We need the upper right quarter of a body frame for a drone. Measure from the body's centreline and the wing's plane. The quarter bonds to the lower quarter at height 0, about 180 mm out. It supports the upper skin, whose inside lies 163 mm high at 125 mm out, 152 at 145, 130 at 180 and 112 at 205. Stay within 210.

An equipment deck of about 0.5 kg rests on four such points. Its underside is at 90 mm, its edge 117 mm out, and this corner's M3 screw 110 mm out. A hatch covers an opening in this skin that reaches 174 mm out; its underside lies 1.4 mm outside the line of the skin's inside. It is held by an M3 screw 158 mm out and about 146 high, 3 mm further aft than the deck's, leaning some 32° outboard with the skin. Hatch suction is about 10 N per screw.

A gas cylinder of 196 mm diameter, 202 over the foam pads bonded round it here, lifts out upward on the centreline, so the middle stays open. Twelve a year.

The loads are a few newtons, so weight and the two screw seats decide the shape. At twelve a year I print it in ASA, flat on the bed with its bosses up, and no tool is needed.

The web is only 3 mm thick and opened into a lattice wherever no screw, splice or rim needs it. Thickness is added just at the fixings. A block 8 mm deep and 9 mm high under the deck takes a heat-set M3 insert. A longer boss follows the hatch's lean, so that its insert stands square to the skin.

The inner edge stays 125 mm out beside the cylinder and steps in to 101 mm only to form the deck's ledge, which the cylinder's foam just brushes on its way out. Above that a horn runs up outside the deck to just under the hatch; the skin rests on the web from 174 mm outward. At the bottom a dovetail, 8 mm deep with a 12 mm neck, locates the quarter on the lower one while the glue sets.

The model, in CadQuery:

```python
"""Right middle horn, the frame's upper right quarter.

x runs to the left from the centreline, so this part lies at negative x; z runs up from the wing's plane.
y runs aft from the body's nose: the web's flat front is at 616, and the bosses rise aft from it.
"""

import math
import cadquery as cq


def sin(degrees):
    return math.sin(math.radians(degrees))


def cos(degrees):
    return math.cos(math.radians(degrees))


def tan(degrees):
    return math.tan(math.radians(degrees))


ROOT_X = 450
LEAD_Y, LEAD_SWEEP = 445, 25
TRAIL_Y, TRAIL_SWEEP = 1412, 15
WING_DEPTH = 0.048  # half the thickness, as a share of the chord
WING_BLEND = 0.92
POD_SKIN = 0.8
BOND = 0.12  # epoxy between a skin and what lies under it
JOINT = 0.15  # between two printed segments
BODY_ROWS = [(0, 48, 1626, 196, 0), (50, 58, 1603, 191, 0.03), (100, 87, 1562, 177, 0.12), (145, 135, 1540, 156, 0.25),
             (180, 201, 1532, 134, 0.38), (210, 282, 1527, 113, 0.5), (238, 377, 1523, 93, 0.61), (265, 463, 1521, 76, 0.7),
             (295, 530, 1520, 63, 0.78), (335, 584, 1520, 53, 0.85), (390, 625, 1523, 46, 0.9)]
BODY_LEAN, BODY_FULLNESS = 0.05, 0.13
HATCH_GAP = 0.5
HATCH_SEAT_GAP = 0.2
HATCH_SCREW_X, HATCH_SCREW_DY = 158, 3
STRUT_W = 3.5
DOVETAIL_L = 8
FRAME_Y = 620
FRAME_T = 8
FRAME_HALF = 205
FRAME_BOSS = 14
LIGHT_WEB_T = 3
SPLICE_X = 180
DECK_Z, DECK_SCREW_X = 90, 110
TANK_D = 196
TANK_Z = -15
TANK_PAD = 3
DECK_HALF = 117
HATCH_UNDERSIDE = BOND + POD_SKIN + HATCH_GAP

side = -1
face = FRAME_Y - FRAME_T / 2


def sheet():
    """The web's aft face, to draw on; it extrudes forward."""
    return cq.Workplane("XZ", origin=(0, face + LIGHT_WEB_T, 0))


def rounded(corners):
    """An outline on the web through corners (x, z) or (x, z, radius)."""
    points, outline = [cq.Vector(c[0], c[1]) for c in corners], sheet()
    for k, p in enumerate(points):
        radius = corners[k][2] if len(corners[k]) > 2 else 0
        back, on = (points[k - 1] - p).normalized(), (points[(k + 1) % len(points)] - p).normalized()
        half = back.getAngle(on) / 2
        start, end = p + back * (radius / math.tan(half)), p + on * (radius / math.tan(half))
        outline = outline.lineTo(start.x, start.y) if k else outline.moveTo(start.x, start.y)
        if radius:
            middle = p + (back + on).normalized() * (radius / math.sin(half) - radius)
            outline = outline.threePointArc((middle.x, middle.y), (end.x, end.y))
    return outline.close()


def lead(x):
    return LEAD_Y + x * tan(LEAD_SWEEP)


def trail(x):
    return TRAIL_Y + x * tan(TRAIL_SWEEP)


def fullness(s, blend):
    """A section's depth at the share s of its chord: the body's oval, blended with a four-digit NACA section."""
    oval = 2 * math.sqrt(max(s * (1 - s), 0)) * (1 + (1 - blend) * (BODY_LEAN * (1 - 2 * s) + BODY_FULLNESS * (1 - 2 * s) ** 2))
    foil = 10 * (0.2969 * math.sqrt(max(s, 0)) - 0.126 * s - 0.3516 * s ** 2 + 0.2843 * s ** 3 - 0.1036 * s ** 4)
    return (1 - blend) * oval + blend * foil


def wing_row(x):
    return x, lead(x), trail(x), WING_DEPTH * (trail(x) - lead(x)), WING_BLEND


BODY = sorted({(s * x, *rest) for x, *rest in (*BODY_ROWS, wing_row(ROOT_X), wing_row(ROOT_X + 60)) for s in (1, -1)})


def section(x, nose, tail, depth, blend):
    """The closed outline of one row."""
    shares = [(1 - cos(k * 9)) / 2 for k in range(21)]
    points = [cq.Vector(x, nose + (tail - nose) * s, depth * fullness(s, blend) * (0 < s < 1)) for s in shares]
    ends = [cq.Vector(0, 0, points[1].z), cq.Vector(0, 0, -points[-2].z)]
    upper = cq.Edge.makeSpline(points, tangents=ends, parameters=list(range(len(points))), scale=False)
    return cq.Wire.assembleEdges([upper, upper.mirror("XY")])


def reach(solid, origin, way):
    """How far a ray from inside the solid runs before it leaves."""
    origin = cq.Vector(*origin)
    ray = cq.Edge.makeLine(origin, origin + way * 400)
    return sum(e.Length() for e in ray.intersect(solid).Edges())


def dovetail(at, neck):
    """A splice line's way round a dovetail, as (along, across, corner radius)."""
    return [(0, at - neck / 2, 1), (DOVETAIL_L, at - neck / 2 - 3, 1), (DOVETAIL_L, at + neck / 2 + 3, 1), (0, at + neck / 2, 1)]


# All that lies between the upper and the lower skin, and the frame's slice of it
room = cq.Solid.makeLoft([section(*row) for row in BODY], False)
body_slice = (
    cq.Workplane("XY", origin=(0, face, -250))
    .box(2 * FRAME_HALF, FRAME_T / 2 + FRAME_BOSS, 500, centered=(True, False, False))
    .intersect(cq.Workplane(obj=room))
)

# The hatch screw's seat, parallel to the body's back
screw_x, screw_y = side * HATCH_SCREW_X, FRAME_Y + HATCH_SCREW_DY
point = cq.Vector(screw_x, screw_y, reach(room, (screw_x, screw_y, 0), cq.Vector(0, 0, 1)))
normal = cq.Workplane(obj=room).faces(">Z").val().normalAt(point).normalized()
seat = point + normal * HATCH_UNDERSIDE
seat_plane = cq.Plane(origin=seat, normal=normal)

# The open bay inside the horn
cradle, horn, top = TANK_D / 2 + TANK_PAD, DECK_HALF + 4, 162
bay = [(0, TANK_Z), (125, TANK_Z), (125, 55, 20), (101, 78, 6), (101, DECK_Z), (horn, DECK_Z)]
tip = [(horn, top, 1), (horn + 12, top), (horn + 12, 220), (0, 220)]

# What must stay solid: round the bay, the splice, the screws, and along the splice line
solid = (
    rounded([*bay, (horn, 220), (0, 220)]).offset2D(4).extrude(LIGHT_WEB_T)
    .union(sheet().pushPoints([(SPLICE_X, -4), (HATCH_SCREW_X, seat.z - 8)]).circle(15).extrude(LIGHT_WEB_T))
    .union(sheet().moveTo(DECK_SCREW_X, DECK_Z - 4).circle(9).extrude(LIGHT_WEB_T))
    .union(sheet().moveTo(0, -97).rect(2 * FRAME_HALF + 2, 200).extrude(LIGHT_WEB_T))
)

# The lattice zigzags between the nodes inner and the skin
inner = [((cradle + 5) * cos(-15), TANK_Z + (cradle + 5) * sin(-15)), (129, -10), (129, 15), (129, 42), (126, 72), (126, 105)]
nodes = []
for k, (x, z) in enumerate(inner):
    if k % 2:
        way = cq.Vector(x, 0, z - TANK_Z).normalized()
        run = min(reach(body_slice.val(), (0, FRAME_Y + dy, TANK_Z), way) for dy in (-3, 3)) - 4
        nodes.append(cq.Vector(way.x * run, TANK_Z + way.z * run))
    else:
        nodes.append(cq.Vector(x, z))
nodes.append(cq.Vector(*inner[-1]))

web = sheet().rect(2 * FRAME_HALF + 2, 440).extrude(LIGHT_WEB_T).cut(rounded([*bay, *tip]).extrude(LIGHT_WEB_T))
for a, b, c in zip(nodes, nodes[1:], nodes[2:]):
    sides = (b - c).Length, (c - a).Length, (a - b).Length
    centre = (a * sides[0] + b * sides[1] + c * sides[2]) * (1 / sum(sides))
    radius = (b - a).cross(c - a).Length / sum(sides)
    left = radius - STRUT_W / 2
    if left > 2.5:
        corners = [centre + (q - centre) * (left / radius) for q in (a, b, c)]
        cell = rounded([(p.x, p.y, min(0.4 * left, 7)) for p in corners]).extrude(LIGHT_WEB_T)
        for opening in cell.val().cut(solid.val()).Solids():
            if opening.Volume() > 130 * LIGHT_WEB_T:
                web = web.cut(cq.Workplane(obj=opening))
web = web.mirror("YZ").intersect(body_slice)

# The hatch screw's boss, cut off at its seat
boss = (
    cq.Workplane(cq.Plane(origin=(seat.x, face, seat.z), xDir=(normal.z, 0, -normal.x), normal=(0, -1, 0)))
    .rect(FRAME_BOSS - 2, 24)
    .extrude(-(FRAME_BOSS - 1))
    .edges("|Y")
    .fillet(2)
    .cut(cq.Workplane(seat_plane).workplane(offset=-HATCH_SEAT_GAP).rect(80, 80).extrude(40))
    .cut(cq.Workplane("XY", origin=(seat.x, seat.y, seat.z + 1.5)).rect(80, 80).extrude(40))
)
hatch_hole = cq.Workplane(seat_plane).workplane(offset=-7).circle(2).extrude(8)

# The deck screw's block and hole
deck_screw = (side * DECK_SCREW_X, FRAME_Y, DECK_Z)
deck_block = cq.Workplane("XY", origin=deck_screw).rect(10, FRAME_T).extrude(-9)
deck_hole = cq.Workplane("XY", origin=deck_screw).circle(2).extrude(-7.5)

# The segment's share of the frame, less its half of the glue line
flank = [(side * across, -along, r) for along, across, r in dovetail(SPLICE_X, 12)]
region = (
    rounded([(0, 0), *flank, (side * 250, 0), (side * 250, 250), (0, 250)])
    .offset2D(-JOINT / 2, "intersection")
    .extrude(30, both=True)
)

result = web.union(boss).cut(hatch_hole).union(deck_block).cut(deck_hole).intersect(region)
```
